- Toothed pulley for the belt drives of a robot arm; it sits on motor shafts and on a reducer's input shaft.
- Belt: HTD 5M, 9 mm wide, 24 teeth on the pulley.
- Shaft: Ø14, 26 mm long from its shoulder, with a 5 mm key, 21 mm long and 2.1 mm proud, and an M5 thread in its end.
- A separate end disc, clamped by that thread's screw, guides the belt's outer edge.
- On the reducer, a ring of screw heads reaches 11 mm above the shoulder, right under the belt.
- Torque 1.27 N m rated, 3.8 peak; 3,000 rpm, reversing.
- Dry and enclosed. 900 a year.

Twenty-four teeth of 5 mm pitch give Ø37.1 over the tips. I turn the pulley from 6061 bar, mill the grooves to the HTD outline and broach the keyway.

The key is lightly loaded: 3.8 N m at 7 mm radius is 543 N, on 21 × 2.1 mm, or 12 MPa. Aluminium is enough.

A Ø26 hub lifts the belt over the screw heads. The teeth start 14 mm from the shoulder and run for 12.5, so a centred belt has its lower edge at 15.75 mm, 4.75 above the heads. One flange, Ø43, is turned on below the teeth; the end disc makes the other, so the belt slips on freely.

The whole is 26.5 mm long, half a millimetre more than the shaft. The end screw therefore clamps the pulley to the shoulder and not the disc to the shaft.

The part in build123d (millimetres):

```python
"""Arm pulley."""

import math
from typing import NamedTuple
from build123d import *

BELT_PITCH = 5
PITCH_LINE = 0.57
GROOVE_DEPTH, GROOVE_R, GROOVE_FLARE, TOOTH_ROUND = 2.16, 1.56, 7, 0.48  # HTD 5M groove: depth, radius of its bottom, slope of each flank, radius at the tips


class Servo(NamedTuple):
    """An AC servo motor with brake and encoder: flange face at z = 0, shaft along +z."""
    frame: int
    corner: float
    length: int
    flange: float
    pilot: int
    circle: int
    screw: int
    shaft: int
    shoulder: int
    tip: int
    key: int
    end_screw: int


MOTOR_400 = Servo(60, 79, 114, 6.5, 50, 70, 5, 14, 4, 30, 5, 5)
ON_BASE = (Align.CENTER, Align.CENTER, Align.MIN)


def profile(points, plane=Plane.XZ, radius=0):
    """A closed outline through points; on the XZ plane, the (radius, height) section of a round piece. A third number rounds that corner."""
    with BuildSketch(plane) as sketch:
        with BuildLine():
            Polyline(*[p[:2] for p in points], close=True)
        make_face()
        if radius:
            fillet(sketch.vertices(), radius)
        for x, y, corner in [p for p in points if len(p) == 3]:
            fillet(sketch.vertices().sort_by_distance((x, y, 0))[0], corner)
    return sketch.sketch


def polar(radius, angle):
    return radius * math.cos(math.radians(angle)), radius * math.sin(math.radians(angle))


def broken(points, size=0.5):
    """A round piece's section, anticlockwise in (radius, height), with its sharp outside corners chamfered."""
    out = []
    for a, b, c in zip(points[-1:] + points, points, points[1:] + points[:1]):
        u, v = Vector(a[:2]) - Vector(b[:2]), Vector(c[:2]) - Vector(b[:2])
        if len(b) == 2 and b[0] and u.cross(v).Z < 0 and abs(u.dot(v)) < 1e-6 and min(u.length, v.length) > 2.2 * size:
            out += [tuple(Vector(b) + w.normalized() * size)[:2] for w in (u, v)]
        else:
            out.append(b)
    return out


def turn(points, mode=Mode.ADD):
    revolve(profile(points), Axis.Z, mode=mode)


def key(motor, z0, z1, mode=Mode.ADD):
    """A parallel key to ISO 773 on the +x side of a motor's shaft, or its keyway in a hub."""
    top = key_top(motor) - (0.2 if mode == Mode.ADD else 0)
    with Locations((top / 2, 0, z0)):
        Box(top, motor.key, z1 - z0, align=ON_BASE, mode=mode)


def key_top(motor):
    return motor.shaft / 2 + {3: 1.4, 5: 2.3, 6: 2.8}[motor.key]


class Pulley(NamedTuple):
    """An HTD 5M pulley: hub from z = 0, then a flange, then the teeth.
    steps: depths at which the bore narrows, and to what. heel, nose: diameter of a step of 1 at the hub's end, or past the teeth."""
    teeth: int
    bore: int
    hub: int
    flange: int
    length: float
    width: float
    steps: tuple = ()
    heel: int = 0
    nose: int = 0

    @property
    def tip(self):
        return self.teeth * BELT_PITCH / (2 * math.pi) - PITCH_LINE

    @property
    def start(self):
        return self.length - self.width

    @property
    def section(self):
        radii, top = [self.bore / 2, *[d / 2 for _, d in self.steps]], self.length + bool(self.nose)
        heel = [(self.heel / 2, 0), (self.heel / 2, 1), (self.hub / 2, 1)] if self.heel else [(self.hub / 2, 0)]
        nose = [(self.nose / 2, self.length), (self.nose / 2, top)] if self.nose else []
        steps = [(r, depth) for k, (depth, _) in enumerate(self.steps) for r in radii[k:k + 2]]
        return broken([(radii[0], 0), *heel, (self.hub / 2, self.start - 1.5), (self.flange / 2, self.start - 1.5), (self.flange / 2, self.start), (self.tip, self.start),
                       (self.tip, self.length), *nose, (radii[-1], top), *steps[::-1]], 0.4)


ARM_PULLEY = Pulley(24, 14, 26, 43, 26.5, 12.5)


def toothed(pulley):
    """The outline of the teeth, with a groove on +x: a round bottom, flanks that flare, and rounded tips."""
    bottom = pulley.tip - GROOVE_DEPTH + GROOVE_R
    (x, y), (u, v) = polar(GROOVE_R, 90 + GROOVE_FLARE), polar(GROOVE_DEPTH, GROOVE_FLARE)
    with BuildSketch(mode=Mode.PRIVATE) as gap:
        with BuildLine():
            ThreePointArc((bottom + x, y), (bottom - GROOVE_R, 0), (bottom + x, -y))
            Polyline((bottom + x, -y), (bottom + x + u, -y - v), (bottom + x + u, y + v), (bottom + x, y))
        make_face()
    with BuildSketch() as teeth:
        Circle(pulley.tip)
        with PolarLocations(0, pulley.teeth):
            add(gap.sketch, mode=Mode.SUBTRACT)
        fillet([corner for corner in teeth.vertices() if math.hypot(corner.X, corner.Y) > pulley.tip - 0.01], TOOTH_ROUND)
    return teeth.sketch


def pulley_blank(pulley):
    turn(pulley.section)
    with BuildSketch(Plane.XY.offset(pulley.start)) as gaps:
        Circle(pulley.tip + 1)
        add(toothed(pulley), mode=Mode.SUBTRACT)
    extrude(gaps.sketch, pulley.width, mode=Mode.SUBTRACT)


with BuildPart() as part:
    pulley_blank(ARM_PULLEY)
    key(MOTOR_400, 0, ARM_PULLEY.length, Mode.SUBTRACT)

result = part.part
```
